A sonar head has to stand firmly on a foam float, and foam gives way under screws. Please design the piece between them; 50 a year.

Take the float's top as z 0. The foam is rigid polyurethane, 44 mm thick. The sonar, 77 mm across and 0.7 kg, sits flat on the top. Its underside has four M3 threads, 8 mm deep, on a 15 mm radius. In its middle is an oil screw with a head 9.5 mm wide and 2.75 mm high, which must be reached from below with the float off the vehicle. In use a deck panel lies against the float's underside, so nothing may stick out there. Under the sonar, the heads of four thruster screws stand 1.65 mm up from that panel.

The sonar mustn't turn on the float, or its bearings read false. Allow 2 g on its weight. It sits in fresh and sea water.

The clamping force must not pass through foam. So a solid sleeve fills a hole through the float, and the screws squeeze only the sleeve between their heads and the sonar.

PVC is the material because it bonds well, which HDPE or acetal wouldn't, and doesn't corrode. It is turned from bar and drilled. Bonded along its whole length, it also fixes the sonar's heading.

The sleeve is 44 mm in diameter and 38 mm long, its top flush with the float. At the foot a flange, 56 mm wide and 4 mm thick, bears on the foam from below, so an upward pull on the sonar doesn't rest on the glue alone.

The foot ends 6 mm above the float's underside. M3 heads, 3 mm high, stay clear of the deck panel by 3 mm, and of the thruster screws' heads on it by 1.35 mm. With 38 mm of sleeve, M3 × 45 screws reach 7 mm into the 8 mm threads. The 18 mm bore takes the oil screw's head and a key.

CAD program (OpenSCAD, mm):

```openscad
// Sonar mount.
// It is bonded into the float, so that the sonar keeps its heading; the oil screw is reached through its bore.

$fn = 96;

clearance_m3 = 3.4;  // ISO 273, medium
lead_in = 0.5;
sonar_bolts_r = 15;
mount_d = 44;
mount_bore = 18;
mount_flange_d = 56;
mount_flange_t = 4;
mount_length = 38;
eps = 0.01;

// Half of the turned piece, through its axis: [radius, z].
module sonar_mount_section() {
    foot = -mount_length;
    flange_r = mount_flange_d / 2;
    flange_top = foot + mount_flange_t;
    flange_chamfer = 0.3;
    top_chamfer = 1;

    polygon([
        [mount_bore / 2, foot],
        [flange_r - lead_in, foot],
        [flange_r, foot + lead_in],
        [flange_r, flange_top - flange_chamfer],
        [flange_r - flange_chamfer, flange_top],
        [mount_d / 2, flange_top],
        [mount_d / 2, -top_chamfer],
        [mount_d / 2 - top_chamfer, 0],
        [mount_bore / 2, 0]
    ]);
}

module sonar_mount() {
    difference() {
        rotate_extrude() sonar_mount_section();
        for (k = [0:3])
            rotate([0, 0, 90 * k])
                translate([sonar_bolts_r, 0, -mount_length - eps])
                    cylinder(d = clearance_m3, h = mount_length + 2 * eps);
    }
}

sonar_mount();
```
